- Seals the cover of a robot joint against dust and spray (IP54).
- Lies on the housing's end face: Ø116 outside, Ø108 bore, with four screw bosses of Ø9 on Ø106.
- The cover has a pad of Ø5.6 round each M3 screw. The pads stop it 0.65 from the housing.
- The cover comes off for repairs, and the seal should survive that.
- Both faces are flat, one painted metal and one plastic.
- 6,000 a year.

With only four screws and a plastic cover, the seal has to be soft, or the cover bows between them. Closed-cell foam 1 mm thick is squeezed to the 0.65 gap, by 35%, and needs little force.

It is cut flat on a steel-rule die. The ring follows the housing's face, Ø116 by Ø108, so it is 4 wide. At each screw an ear of 4.9 radius covers the boss, with a Ø6 hole that clears the cover's pad by 0.2 all round. That keeps the foam out from under the pad, and about 1.9 of it still runs round the hole. The ears meet the bore in 1 mm radii, where a sharp corner would start a tear.

The part in FreeCAD (millimetres):

```python
"""Large gasket."""

import math
import FreeCAD as App
import Part
from FreeCAD import Vector

# housing
barrel = 116
wall = 4
# cap
cap_pcd = 106
cap_stop = 5.6  # pads round the screws set the gasket's squeeze

GASKET_T, GASKET_PLAY = 1, 0.4  # closed-cell foam: free, and round the cap's pads
CAP_SCREWS, CAP_ANGLE = 4, 45

room = barrel - 2 * wall
lobe_r = (barrel - cap_pcd) / 2 - 0.1
fillet_r = 1


def polar(r, angle):
    return Vector(r * math.cos(math.radians(angle)), r * math.sin(math.radians(angle)), 0)


def circle_of(pcd, count, start=0):
    """Places on a bolt circle."""
    return [polar(pcd / 2, start + 360 * k / count) for k in range(count)]


# angle between a screw and the centres of the fillets beside it
a, b, c = cap_pcd / 2, room / 2 - fillet_r, lobe_r + fillet_r
spread = math.degrees(math.acos((a**2 + b**2 - c**2) / (2 * a * b)))

# opening, which leaves a filleted lobe of the gasket round each screw
pitch = 360 / CAP_SCREWS
cap_holes = circle_of(cap_pcd, CAP_SCREWS, CAP_ANGLE)
arcs = []
for k, hole in enumerate(cap_holes):
    angle = CAP_ANGLE + k * pitch
    fillets = []
    for side in (-spread, spread):
        centre = polar(room / 2 - fillet_r, angle + side)
        on_room = polar(room / 2, angle + side)
        on_lobe = hole + (centre - hole) * (lobe_r / (lobe_r + fillet_r))
        bisector = (on_room - centre) + (on_lobe - centre)
        middle = centre + bisector * (fillet_r / bisector.Length)
        fillets.append((on_room, middle, on_lobe))
    (room_1, middle_1, lobe_1), (room_2, middle_2, lobe_2) = fillets
    arcs += [
        Part.Arc(room_1, middle_1, lobe_1),
        Part.Arc(lobe_1, polar(cap_pcd / 2 - lobe_r, angle), lobe_2),
        Part.Arc(lobe_2, middle_2, room_2),
        Part.Arc(room_2, polar(room / 2, angle + pitch / 2), polar(room / 2, angle + pitch - spread)),
    ]
opening = Part.Face(Part.Wire([arc.toShape() for arc in arcs])).extrude(Vector(0, 0, GASKET_T))

gasket = Part.makeCylinder(barrel / 2, GASKET_T).cut(opening)
for hole in cap_holes:
    gasket = gasket.cut(Part.makeCylinder((cap_stop + GASKET_PLAY) / 2, GASKET_T, hole))

result = gasket
Part.show(result)
```
